- Carries the free end of a 32 mm ball screw. The screw may grow 0.2 mm each way.
- Datums: the flat seat, 48 mm below the screw's axis, and the face toward the nut.
- Bearing: 52 x 15 mm, starting 8 mm behind the face, kept by a bore circlip 2 mm thick.
- Rubber stop: pressed into a 44 mm bore in the face.
- Nut: its flange reaches 31 mm below the axis and comes within 22 mm of the face.
- Seat holes, 37 mm either side of the axis: M8 threads 10 mm behind the face, 8 mm dowels 16 mm ahead of it.
- Brake on one of the two screws: flange 30 mm behind the face, three M5 on a 90 mm circle, one on top; 8 N m.
- Room: 96 mm wide, 58 mm above the axis.
- Stop force: 5 kN along the screw.
- Oil mist; 600 a year.

Bearing, stop and brake share one axis 48 mm above the seat, so sole and bore are finished in one set-up. The shape is a plain block, 92 x 102 x 30 mm. At 600 a year it is milled from continuous-cast iron bar, without a pattern.

The bearing's seat starts at 7.8 mm and the circlip groove at 23.2 mm. The 15 mm bearing thus has its 0.2 mm each way.

The dowels must be reached from above, but lie ahead of the block. A toe 24 mm long takes them. It is 15 mm high, so its top is 33 mm below the axis and the nut's flange passes 2 mm over it.

Long M8 screws run down both sides of the bearing, with heads sunk 38 mm. The stop force tips the block with 5 kN x 48 mm = 240 N m about its rear edge, 20 mm behind the screws: 6 kN for each. One pattern of brake threads in both pieces keeps them alike.

The model, in OpenSCAD:

```openscad
// Tail support. Holds the screw's floating bearing, and on one of the two screws the brake.
// z runs along the screw's axis, away from the nut, and y points up.
// The face toward the nut lies on z = 0, the seat on y = -48.

$fn = 96;
eps = 0.01;

PITCH = 0.8;         // M5
CORE = 4.2;          // M5
CLEAR = 9;           // M8
COUNTERBORE = 14.5;  // M8
DEEP_GROOVE = [25, 52, 15, 33.6];  // 6205: bore, outside, width, inner ring
HOUSING_BACK = 8;
BUFFER_SPIGOT = 44;
SUPPORT = [92, 102, 30];
SUPPORT_DROP = 48;
SUPPORT_BOLTS = 74;
SUPPORT_GRIP = 64;
SUPPORT_TOE = [15, 24];
SUPPORT_DOWEL_Z = -16;
DOWEL = 8;
TAIL_FLOAT = 0.2;  // each way, for the screw's growth
TAIL_CLIP = HOUSING_BACK + DEEP_GROOVE[2] + TAIL_FLOAT;
BRAKE_CIRCLE = 90;

width = SUPPORT[0];
height = SUPPORT[1];
thick = SUPPORT[2];

module circle_of(diameter, count, z = 0, start = 0) {
    for (k = [0 : count - 1])
        rotate([0, 0, start + 360 * k / count])
            translate([diameter / 2, 0, z])
                children();
}

// turns z onto y
module upright() {
    rotate([-90, 0, 0]) children();
}

module bore(diameter, z0, z1) {
    translate([0, 0, z0]) cylinder(d = diameter, h = z1 - z0);
}

// A blind thread down -z, with the core hole and the drill's point below it.
module tapped(d, depth) {
    r = CORE / 2;
    end = depth + 2 * PITCH;
    rotate_extrude()
        polygon([
            [0, eps], [d / 2, eps], [d / 2, -depth],
            [r, -depth], [r, -end], [0, -end - 0.6 * r]
        ]);
}

// A clearance hole down -z from where the head bears, and a counterbore above.
module screw_hole(grip, sunk) {
    bore(CLEAR, -grip - eps, eps);
    bore(COUNTERBORE, 0, sunk + eps);
}

module support_bolts(y = -SUPPORT_DROP) {
    for (side = [-1, 1])
        translate([side * SUPPORT_BOLTS / 2, y, 10])
            upright() children();
}

module support_dowels() {
    for (side = [-1, 1])
        translate([side * SUPPORT_BOLTS / 2, -SUPPORT_DROP, SUPPORT_DOWEL_Z])
            upright() children();
}

difference() {
    union() {
        translate([-width / 2, -SUPPORT_DROP, 0])
            cube([width, height, thick]);
        translate([-width / 2, -SUPPORT_DROP, -SUPPORT_TOE[1]])
            cube([width, SUPPORT_TOE[0], SUPPORT_TOE[1] + thick]);
    }
    support_dowels() bore(DOWEL, -eps, SUPPORT_TOE[0] + eps);
    bore(BUFFER_SPIGOT, -eps, thick + eps);
    bore(DEEP_GROOVE[1], HOUSING_BACK - TAIL_FLOAT, thick + eps);
    bore(55, TAIL_CLIP, TAIL_CLIP + 2.15);  // circlip
    support_bolts(SUPPORT_GRIP - SUPPORT_DROP)
        screw_hole(SUPPORT_GRIP, height - SUPPORT_GRIP);
    circle_of(BRAKE_CIRCLE, 3, thick, 90) tapped(5, 11.5);
}
```
